- Job: closes the space under a robot's tilting deck, round the deck's tilt drive. It keeps out water and grit and carries the drive's electronics.
- Datum: the tilt axis; x across, y forward, z up.
- Two end walls stand with their outer faces at x = ±102. Their outline runs through (y, z) = (-140, 73), (-140, -42), (-100, -82), (100, -82), (140, -42), (140, 73).
- The walls have M4 threads at x = ±91: in the front and rear faces at z = -20 and 45, and in the bottom at y = ±75.
- The deck pan closes the top at z = 73. The end walls carry the deck's load.
- Swinging link bosses begin at x = ±104.
- A driver board on a heat spreader mounts inside the front face with four M3 screws, 100 x 80 mm apart, centred at x = 12, z = 16. Its heat must get out.
- Outdoors, -32 to 60 °C; 100 a year.

The end walls carry the deck, so this piece only has to close, seal and cool. One sheet folded round both walls leaves no seam at the bottom, where water would collect. Metal on metal does not keep water out, so the sheet lies on a bead of silicone sealant along both walls and under the deck pan. I take 2 mm 5052-H32, which bends well and carries the driver's heat to the outside air.

It is laser-cut and given four 45 degree bends of 2 mm inner radius, so its inside follows the walls' outline. It ends flush with their outer faces at ±102 mm, 2 mm short of the swinging bosses.

Twelve 4.5 mm holes take the M4 screws, six into each wall. The sheet itself would give an M3 screw only four turns of thread, so four 4.2 mm holes take M3 clinch nuts for the driver board. The board can then be fitted from inside, with no loose nuts on the outer face. The nuts are open to the outside, so the M3 screws go in with thread lock, which also seals their threads.

The model, in build123d:

```python
"""Tub shell."""

from build123d import *

def grid(xs, ys, centre=(0, 0)):
    return [(centre[0] + x, centre[1] + y) for x in xs for y in ys]


def both(*values):
    return [s * v for v in values for s in (-1, 1)]


DRIVER_BOARD = (110, 90)
PAN_BOTTOM = 73
CHEEK_OUT = 102
CHEEK_LINE = 91
TUB = [(-140, PAN_BOTTOM), (-140, -42), (-100, -82), (100, -82), (140, -42), (140, PAN_BOTTOM)]
TUB_SCREWS = [((s * 140, v), (s, 0)) for s in (-1, 1) for v in (-20, 45)] + [((u, -82), (0, -1)) for u in both(75)]
CLEARANCE = {3: 3.4, 4: 4.5, 5: 5.5, 6: 6.6, 8: 9, 10: 11}
X, Y, Z = Vector(1, 0, 0), Vector(0, 1, 0), Vector(0, 0, 1)
CUT = Mode.SUBTRACT


def outline(corners, radius=0):
    """A polygon with round corners; a third number gives a corner a radius of its own."""
    if sum(a[0] * b[1] - a[1] * b[0] for a, b in zip(corners, corners[1:] + corners[:1])) < 0:
        corners = corners[::-1]
    with BuildSketch() as s:
        Polygon(*[c[:2] for c in corners], align=None)
        for x, y, *own in corners:
            if r := (own[0] if own else radius):
                fillet(s.vertices().sort_by_distance((x, y, 0))[0], r)
    return s.sketch


def strip(inside, thickness, radius):
    """The section of a bent sheet that lies to the right of the line `inside`; radius is that of its inner bends."""
    points = [Vector(*p) for p in inside]
    ways = [(b - a).normalized() for a, b in zip(points, points[1:])]
    near, far = [], []
    for k, p in enumerate(points):
        a, b = ways[max(k - 1, 0)], ways[min(k, len(ways) - 1)]
        q = p + (a + b).cross(Z) * (thickness / (1 + a.dot(b)))
        left = a.cross(b).Z
        near.append((p.X, p.Y, 0 if a is b else radius + thickness * (left < 0)))
        far.append((q.X, q.Y, 0 if a is b else radius + thickness * (left > 0)))
    return outline(near + far[::-1])


def slab_x(sketch, x0, x1, mode=Mode.ADD):
    """The sketch lies in (y, z)."""
    extrude(Plane.YZ.offset(x0) * sketch, x1 - x0, dir=X, mode=mode)


def turned(*rows, mode=Mode.ADD):
    """A body round z through the corners (diameter, z), (diameter, z, chamfer) or (diameter, z, "R", radius)."""
    corners, points = [Vector(row[0] / 2, row[1]) for row in rows], []
    for k, (row, p) in enumerate(zip(rows, corners)):
        ends = [p + (q - p).normalized() * row[2] for q in (corners[k - 1], corners[(k + 1) % len(rows)])] if len(row) == 3 else [p]
        points += [(q.X, q.Y, *row[3:]) for q in ends]
    return revolve(Plane.XZ * outline(points), Axis.Z, mode=mode)


def facing(way, points):
    """Mouths of holes, or seats of screws, on a face that looks along `way`."""
    return [Location(Plane(Vector(p), z_dir=way)) for p in points]


def aft(points, y):
    return facing(-Y, [(x, y, z) for x, z in points])


def sink(mouths, *rows):
    """Cuts a hole of the steps (diameter, depth) at each mouth."""
    rows = [(0, rows[0][1]), *rows] + ([(0, rows[-1][1])] if rows[-1][0] else [])
    cutter = turned(*[(d, -depth) for d, depth in rows], mode=Mode.PRIVATE)
    with Locations(mouths):
        add(cutter, mode=CUT)


def drilled(mouths, diameter, depth):
    sink(mouths, (diameter, 0), (diameter, depth))


def cleared(mouths, size, depth):
    drilled(mouths, CLEARANCE[size], depth)


def board_holes(size, centre=(0, 0)):
    return grid(both(size[0] / 2 - 5), both(size[1] / 2 - 5), centre)


PITCH_DRIVER_AT = (12, 16)


def tub_screws(lift):
    return [m for (y, z), (dy, dz) in TUB_SCREWS for m in facing((0, dy, dz), [(x, y + lift * dy, z + lift * dz) for x in both(CHEEK_LINE)])]


with BuildPart() as p:
    slab_x(strip(TUB, 2, 2), -CHEEK_OUT, CHEEK_OUT)
    cleared(tub_screws(2), 4, 2)
    drilled(aft(board_holes(DRIVER_BOARD, PITCH_DRIVER_AT), TUB[-1][0]), 4.2, 2)  # M3 clinch nuts

result = p.part
```
